A servo turns a desk robot's neck through a pair of equal gears. This is the one on the neck.

Requirements, from the neck's axis:

- Seat on the neck: 13.97 mm across, with two flats 12.2 mm apart.
- Axial space: 6 mm between a circlip and a spacer.
- Partner: acetal, 26 teeth, module 0.8, 20°, teeth thinned by 0.075 mm and 4.8 mm wide, in the middle of that space.
- Centres 20.9 mm, with a scatter of about 0.1 mm.
- Ratio 1:1; the neck swings ±90°.
- Servo stall torque 0.18 N·m, which a child holding the robot can cause.
- No grease, since a bare image sensor sits in the same block.
- 150 a year.

Running dry points to acetal or nylon. Nylon would wear more slowly against the acetal partner, but it swells by about 0.5% in room air, which would open the flats in the bore by another 0.06 mm and let the gear rock on the neck. So this gear is acetal too, and the pair wears faster for it. At stall the teeth carry 0.18 / 0.0104 = 17 N. Over the partner's 4.8 mm that is 17 / (4.8 × 0.8 × 0.35) = 13 MPa, about a fifth of what acetal yields at.

The ratio fixes 26 teeth. The gear fills the 6 mm between circlip and spacer, so it needs no fixing of its own, and its teeth overlap the partner's by 0.6 mm at each end.

These teeth too are thinned by 0.075 mm. If the centres close up to 20.8 mm, 0.15 mm of play is left and nothing binds. At 20.9 mm the play is 0.22 mm, or 1.2° at the neck, which is the price of the scatter.

The teeth are hobbed and the bore is broached with two flats, 0.04 mm wider than the neck's. Under the tooth roots 2.4 mm of wall remains.

The model, in build123d:

```python
"""Neck gear."""

import math
from build123d import *

CUT = Mode.SUBTRACT
NECK_SEAT = 14
NECK_FLAT = 6.1
GEAR_MODULE = 0.8
GEAR_TEETH = 26
GEAR_W = 6
GEAR_BACKLASH = 0.15


def polar(r, angle, about=(0, 0)):
    return about[0] + r * math.cos(math.radians(angle)), about[1] + r * math.sin(math.radians(angle))


def teeth(module, count, z, backlash=0.0, straight=False):
    """Outline of 20 degree involute teeth, one of them on +x; straight=True would make the flanks straight."""
    pitch, step = module * count / 2, 360 / count
    base, root, tip = pitch * math.cos(math.radians(20)), pitch - 1.25 * module, pitch + module
    involute = lambda r: math.tan(a := math.acos(min(base / r, 1))) - a
    half = lambda r: math.degrees((math.pi * module / 2 - backlash) / (2 * pitch) + involute(pitch) - involute(r))
    with BuildSketch(Plane.XY.offset(z)) as outline:
        edges = []
        for k in range(count):
            left, right = ([polar(r, k * step + s * half(r)) for r in (root, pitch, tip)] for s in (-1, 1))
            edges += [Edge.make_line(f[0], f[2]) if straight else Edge.make_three_point_arc(*f) for f in (left, right)]
            edges += [Edge.make_line(left[2], right[2]), Edge.make_line(right[0], polar(root, (k + 1) * step - half(root)))]
        add(Face(Wire(edges)))
    return outline.sketch


def neck_gear_bore():
    with BuildSketch() as bore:
        Circle(NECK_SEAT / 2 + 0.01)
        Rectangle(2 * NECK_FLAT + 0.04, 2 * NECK_SEAT, mode=Mode.INTERSECT)
    return bore.sketch


with BuildPart() as gear:
    extrude(teeth(GEAR_MODULE, GEAR_TEETH, 0, GEAR_BACKLASH / 2), amount=GEAR_W, dir=(0, 0, 1))
    extrude(neck_gear_bore(), amount=GEAR_W, dir=(0, 0, 1), mode=CUT)

result = gear.part
```
